Please draw the cup that keeps a 12 mm steel ball under the tail of a school rover when it's picked up. Hair and dust will get in, so a pupil must be able to take it off without tools and snap it back, many times.

Heights are measured down from the flat shoulder of the holder above, which is 13.8 mm wide from front to rear. The holder's round spigot runs from 0 to 7.8, tapering from 12.6 to 12.2 mm diameter, and rests on the ball. It has a barb at front and rear, 2.2 wide and 1.7 high, flat on top at 1.8, with a flat outer face 6.85 from the axis. The ball's centre is at 13.8 and the floor at 19.8. Keep at least 2 mm off the floor.

The rover's weight goes through the holder, so the cup carries only the 7 g ball and knocks. Yearly need: 5,000.

Repeated snapping asks for acetal, injection moulded. The cup is 16.8 mm high and 15.4 mm across, so it ends 3 mm above the floor.

Its mouth is 11 mm, smaller than the ball, which can't fall through. At that height the resting ball measures 10.4 mm, so 0.3 mm is free all round and the ball doesn't rub there. The bore is 12.8 mm at the top and narrows by 1° of draft.

Slits 11.5 mm long and 0.9 wide free two tongues, each 5.2 mm wide. They end 2.3 mm above the ball's centre, so the wall round its widest part stays whole. A window of 2.6 x 2.2 mm takes the barb, with 0.2 mm of play above it. To pass the corners of the barb's flat face a tongue bends 0.57 mm. It is cut from a round wall, so its inner corners lie 1.03 mm from the neutral axis. With 9.9 mm from root to catch, the strain is 3 x 1.03 x 0.57 / 9.9², about 1.8 %. Acetal that is snapped often bears about 3 %, and slits of 8.5 mm would bring 3.7 %.

On barbs with flat tops the cup couldn't be taken off without tools. They would hold the 1.6 mm bar above the window, and a fingernail finds only 0.2 mm above that bar and 0.1 mm behind it. So the holder's designer is asked to slope the barbs at 45° on top, from 1.8 at the spigot to 2.4 at their tips, and at 45° below, from 2.6 at their tips to 3.2 at the spigot. The window reaches from 1.6 to 3.8 and takes them. With 5.3 N to bend each tongue and a friction of 0.3, a pull of 2 x 5.3 x 1.3 / 0.7, about 20 N, then takes the cup off, and as hard a push snaps it back. The pupil holds it by its left and right sides, so as not to press the tongues in. The cup meets this need only with the sloped barbs. The model below doesn't include the holder.

CAD program (build123d, mm):

```python
"""Caster cap. Stands on z = 0 with the mouth that keeps the ball in; its top, at z = 16.8, meets the holder's shoulder, and its two tongues catch on the holder's barbs, whose tops must slope at 45° before a pull can free them."""

import math
from build123d import *

BEAM_T = 7.8
BRICK_GAP = 0.2  # half of it lies above the holder
LEAD_IN = 0.4
WHEEL_D = 43
MOTOR_H = 10
ROOF_T = 1.2
CAP_BORE, CAP_WALL, CAP_DRAFT, CAP_MOUTH_D, CAP_MOUTH_Z, CAP_LIP_H = 12.8, 1.3, 1, 11, 3, 1.8
TONGUE_W, TONGUE_L, TONGUE_SLIT, TONGUE_BAR, TONGUE_WINDOW = 5.2, 11.5, 0.9, 1.6, (2.6, 2.2)  # the tongues' length keeps their strain at 1.8 %
AXLE_Z = WHEEL_D / 2
MOTOR_DROP = ROOF_T + MOTOR_H / 2  # from the wheels' axis up to the rover's underside
UNDER = AXLE_Z + MOTOR_DROP  # height of the rover's underside above the floor
CASTER_TOP = UNDER - BRICK_GAP / 2
CAP_TOP = CASTER_TOP - BEAM_T
CAP_H, CAP_SLOPE = CAP_TOP - CAP_MOUTH_Z, math.tan(math.radians(CAP_DRAFT))


def cap_room():
    bore = CAP_BORE / 2
    with BuildPart() as room:
        with BuildSketch(Plane.XZ):
            Polygon((0, 0), (CAP_MOUTH_D / 2, 0), (bore - (CAP_H - CAP_LIP_H) * CAP_SLOPE, CAP_LIP_H), (bore, CAP_H - LEAD_IN), (bore + LEAD_IN, CAP_H), (0, CAP_H), align=None)
        revolve(axis=Axis.Z)
    return room.part


outer = CAP_BORE / 2 + CAP_WALL
with BuildPart() as cap:
    with BuildSketch(Plane.XZ):
        Polygon((0, 0), (outer - 1, 0), (outer - CAP_H * CAP_SLOPE, CAP_LIP_H), (outer, CAP_H), (0, CAP_H), align=None)
    revolve(axis=Axis.Z)
    add(cap_room(), mode=Mode.SUBTRACT)
    with BuildSketch(Plane.YZ):
        with Locations((0, CAP_H)), GridLocations(TONGUE_W + TONGUE_SLIT, 0, 2, 1):
            SlotOverall(2 * TONGUE_L, TONGUE_SLIT, rotation=90)
        with Locations((0, CAP_H - TONGUE_BAR)):
            Rectangle(*TONGUE_WINDOW, align=(Align.CENTER, Align.MAX))
    extrude(amount=2 * outer, both=True, mode=Mode.SUBTRACT)

result = cap.part
```
